- Job: the lower steering bearing of a boat's thruster pod, under the shaft seals and therefore wet with sea water.
- It carries 4.7 kN sideways while the stock swings slowly, up to 160° each way.
- Heights are from the underside of the plastic carrier that holds it.
- Carrier: a seat of 100 mm bore from 0 to 40, with a seal directly above. A stop pin's arc in the underside begins 53.25 mm from the axis.
- Stock: polished stainless steel, 79.9 mm across.
- The pod's steel flange has its top at -6, with a recess 92 mm across round the stock. The stock's weld lies in it, and the surface close above may be distorted.
- If the pod is knocked upward, the bush must catch the flange before anything else touches.
- 150 a year.

Water is the only lubricant here, which suits phenolic laminate. I turn it from tube, with seat and bore in one chucking so that they run true.

The outside is 100.08 mm, a press fit in the carrier. The bore is 80.3 mm, which leaves 0.4 mm on the diameter for the press fit and for swelling. It bears over about 32 mm of length, so 4.7 kN gives 4,700/(80 x 32) = 1.8 MPa.

Below height 7 the bore opens to 82 mm, so a stock distorted by its weld doesn't rub.

A flange 106 mm across and 5.5 mm thick stops the bush against the carrier and stays inside the pin's arc. It hangs 0.5 mm above the steel flange and overlaps it outside the weld recess. An upward knock therefore lands on laminate, and goes straight into the carrier.

The model, in build123d:

```python
"""Lower bush."""

from math import acos, copysign, tan
from build123d import *

LEAD_IN = 0.5
PRESS = 0.04  # on the radius; the flange stops the bush against the carrier
BUSH_PLAY = 0.15
FOOT_R = 40
SEAL_R = 50
LOWER_BUSH, LOWER_FLANGE_R, LOWER_FLANGE, LOWER_RELIEF = 40, 53, 5.5, 7  # its bore is relieved beside the weld
LOWER = [(LOWER_FLANGE_R, -LOWER_FLANGE, LEAD_IN), (LOWER_FLANGE_R, 0), (SEAL_R + PRESS, 0), (SEAL_R + PRESS, LOWER_BUSH, 1), (FOOT_R + BUSH_PLAY, LOWER_BUSH, 1),
         (FOOT_R + BUSH_PLAY, LOWER_RELIEF), (FOOT_R + 1, LOWER_RELIEF - 3), (FOOT_R + 1, -LOWER_FLANGE, 1)]


def outline(corners):
    """The closed outline as (x, y, radius): the radius of the arc that leads there, positive if it turns left, or 0 for a line."""
    points = []
    for before, (x, y, *size), after in zip(corners[-1:] + corners[:-1], corners, corners[1:] + corners[:1]):
        if not size:
            points.append((x, y, 0))
            continue
        back, on = (Vector(p[0] - x, p[1] - y).normalized() for p in (before, after))
        fillet_r = max(-size[0], 0)
        run = fillet_r / tan(acos(back.dot(on)) / 2) if fillet_r else size[0]
        points += [(x + back.X * run, y + back.Y * run, 0), (x + on.X * run, y + on.Y * run, copysign(fillet_r, on.cross(back).Z))]
    return points


def figure(corners, plane=Plane.XZ):
    """The sketch of an outline, by default as a half section to revolve about Z."""
    points = outline(corners)
    with BuildSketch(plane, mode=Mode.PRIVATE) as sketch:
        with BuildLine():
            for start, (x, y, radius) in zip(points[-1:] + points[:-1], points):
                if radius:
                    RadiusArc(start[:2], (x, y), -radius)
                else:
                    Line(start[:2], (x, y))
        make_face()
    return sketch.sketch


with BuildPart() as part:
    revolve(figure(LOWER), Axis.Z)

result = part.part
```
